A rail carriage has a welded steel frame, and this member ties its two sides together under one of the arm's two bearings. Two are needed a year. Heights are from the floor, x from the carriage's middle.
- The side members' inner faces are at x = ±457.
- An electrics tray and a deck rest on top at 305. A chain case is welded underneath at 225.
- The tray is screwed down with M5 at x = −440 and +70, 24 mm to the near side of the member's centreline. The deck has one M5 at x = 306, 24 mm to the far side.
- A 20 mm bearing plate is welded on top, from x = 180 to the right-hand end, its middle 7 mm to the near side of the member's centreline. Arm, tool and jets together press on it with up to 1.3 kN. The arm's end stop sits on this plate too, and a hit there tries to turn the plate in its own plane with up to 3,000 N m.
- Two brackets are welded to its near side, at about x = −320 and 260, and need a flat upright face.
- Grit and damp; there is no access from below for nuts.

The faces above and below are 80 mm apart, so I take 80 × 80 × 5 square tube in S235, sawn to 914 mm to fit between the side members. It welds easily and needs no tooling for two a year.

The load sits near one end. Even if all 1.3 kN stood at mid-span, the moment would be 1,300 × 0.914 / 4 = 297 N m. With a section modulus of 33,500 mm³ that is about 9 MPa. A hit on the stop is harsher: 3,000 N m gives at most 90 MPa, still well below the steel's 235. An open channel would carry it too, but it would twist under the offset bearing plate.

The 5 mm wall gives an M5 thread about six turns, so the three screws go straight into the top wall without nuts. The holes are drilled and tapped after welding, since welding would pull them out of place.

The model, in CadQuery:

```python
"""Near cross member. Here z runs along the tube from its left end (x = -457 in the brief), y is up from the tube's middle (265 above the floor), and x points to the far side."""

import cadquery as cq

HALF = 550
SHEET = 3
DECK_FOOT_X = 306
FRAME_TUBE = (80, 80, 5, 8)
PAD_T = 8
SHIM_T = 2
w, h, wall, r = FRAME_TUBE
FRAME_OUT = HALF - SHEET - SHIM_T - PAD_T
FRAME_IN = FRAME_OUT - w
CROSS_HOLE = 24
TRAY_SCREW_X = (-440, 70)


def holes(face, points, d, depth):
    """Plain holes from a face into the piece."""
    return face.pushPoints(points).circle(d / 2).extrude(depth)


CROSS_LENGTH = 2 * FRAME_IN
top_holes = [(CROSS_HOLE, FRAME_IN + DECK_FOOT_X), *((-CROSS_HOLE, FRAME_IN + x) for x in TRAY_SCREW_X)]

bore = (
    cq.Workplane("XY")
    .rect(w - 2 * wall, h - 2 * wall)
    .extrude(CROSS_LENGTH)
    .edges("|Z")
    .fillet(r - wall)
)
tube = (
    cq.Workplane("XY")
    .rect(w, h)
    .extrude(CROSS_LENGTH)
    .edges("|Z")
    .fillet(r)
    .cut(bore)
)
top = cq.Workplane("XZ", origin=(0, h / 2, 0))

result = tube.cut(holes(top, top_holes, 5, wall))
```
